Design the filler opening of an oil lamp's tank. Datum: the top face of the tank's roof, with up positive.

- The roof is 0.8 mm sheet with a 19.1 mm hole in a 26 mm flat; the joint must be oil-tight. The tank's floor is at -30.5.
- A wick holder screws in from above: M16 x 1.5, its thread from -1.5 to +3.5. Its 27 mm flange lands at +6.5.
- Between thread and flange the holder has a 13.7 mm neck with a 13 x 2 O-ring on it, to be sealed.
- A 5 mm wick hangs through to the tank.
- A funnel is used with the holder out. Its spout tapers from 7.2 mm to 6.2 at the tip over 11.5 mm.
- With the funnel in, filling must stop by itself when oil reaches -12.5. With it out, the tank must breathe past the wick.
- Lamp oil, finger torque. 20,000 a year.

Filling stops if the rising oil shuts the air's last way out, so the funnel has to plug the opening. The bush has a floor with a socket cut to the spout's own taper, 6.8 mm at its wide end. Beside it a 0.8 mm hole runs down to the foot at -12.5. Oil covers that foot, the air is locked in, and the flow drops to a seep up the hole. The hole's lowest 5 mm are opened to 2 mm, which keeps the fine drilling short.

With the funnel out, the socket leaves about 15 mm² round the wick. An 8 mm slot across the foot joins it to the air under the roof.

Above the thread, a smooth 17 mm bore squeezes the O-ring from 2 to 1.65 mm, about a sixth. A 17.7 mm mouth leads it in.

The 22 mm flange rests on the roof for welding. Stainless steel 304 bar suits weld and oil. One chucking turns all the bores true to each other; the slot and the fine hole follow.

The part in FreeCAD (millimetres):

```python
"""Filler bush. Heights are above the surface that the lamp stands on; the roof's top face, the brief's datum, is at ROOF_Z."""

import FreeCAD as App
import Part
from FreeCAD import Vector

ROOF_Z = 37.5
HOLDER_THREAD = 16
BUSH_D = 22
TUBE_D = 19
WELL_D, WELL_Z, WELL_H = 16.3, 35.5, 2  # the bush's floor, and its thread's relief
SOCKET_D, SOCKET_Z, SOCKET_L = 6.8, 33.5, 1.5  # a taper in that floor: the funnel's spout plugs it; in use, wick and air pass it
SOCKET_MOUTH, SLOT_W = 9, 8  # its lead-in, and a slot that opens it to the air under the roof
LEVEL_D, LEVEL_R = 0.8, 6  # the level hole, the air's only way out while the funnel is in; oil only seeps back through it
LEVEL_MOUTH, LEVEL_STEP = 2, 5  # its wider lower part
FILL_Z = 25  # oil shuts that hole's foot at 138 ml, and the funnel stops running
SEAL_D, MOUTH_D, MOUTH_L = 17, 17.7, 0.6  # the bush's smooth bore, which squeezes the holder's O-ring by a sixth, and its lead-in
FLANGE_Z = 44
RELIEF_Z = 41
EDGE = 0.3  # broken edges
SPOUT_D = 6.2
THROAT_D = 7.2
THROAT_Z = 11.5
SOCKET_FOOT_D = SOCKET_D - SOCKET_L * (THROAT_D - SPOUT_D) / THROAT_Z  # the bush's socket has the spout's taper


def turned(*corners):
    """Turned piece, from (diameter, height) corners."""
    points = [Vector(d / 2, 0, z) for d, z in corners]
    profile = Part.Face(Part.makePolygon(points + points[:1]))
    return profile.revolve(Vector(0, 0, 0), Vector(0, 0, 1), 360)


bush = turned((SOCKET_FOOT_D, FILL_Z), (TUBE_D, FILL_Z), (TUBE_D, ROOF_Z), (BUSH_D, ROOF_Z),
              (BUSH_D, FLANGE_Z - EDGE), (BUSH_D - 2 * EDGE, FLANGE_Z),
              (MOUTH_D, FLANGE_Z), (SEAL_D, FLANGE_Z - MOUTH_L), (SEAL_D, RELIEF_Z), (HOLDER_THREAD, RELIEF_Z),
              (HOLDER_THREAD, WELL_Z + WELL_H), (WELL_D, WELL_Z + WELL_H), (WELL_D, WELL_Z), (SOCKET_MOUTH, WELL_Z),
              (SOCKET_D, SOCKET_Z + SOCKET_L), (SOCKET_FOOT_D, SOCKET_Z))

slot = Part.makeBox(BUSH_D, SLOT_W, SOCKET_Z - FILL_Z, Vector(-BUSH_D / 2, -SLOT_W / 2, FILL_Z))

level_foot = Vector(0, LEVEL_R, FILL_Z)
level_hole = Part.makeCylinder(LEVEL_D / 2, WELL_Z + WELL_H - FILL_Z, level_foot)
level_mouth = Part.makeCylinder(LEVEL_MOUTH / 2, LEVEL_STEP, level_foot)

result = bush.cut(slot).cut(level_hole.fuse(level_mouth)).removeSplitter()
Part.show(result)
```
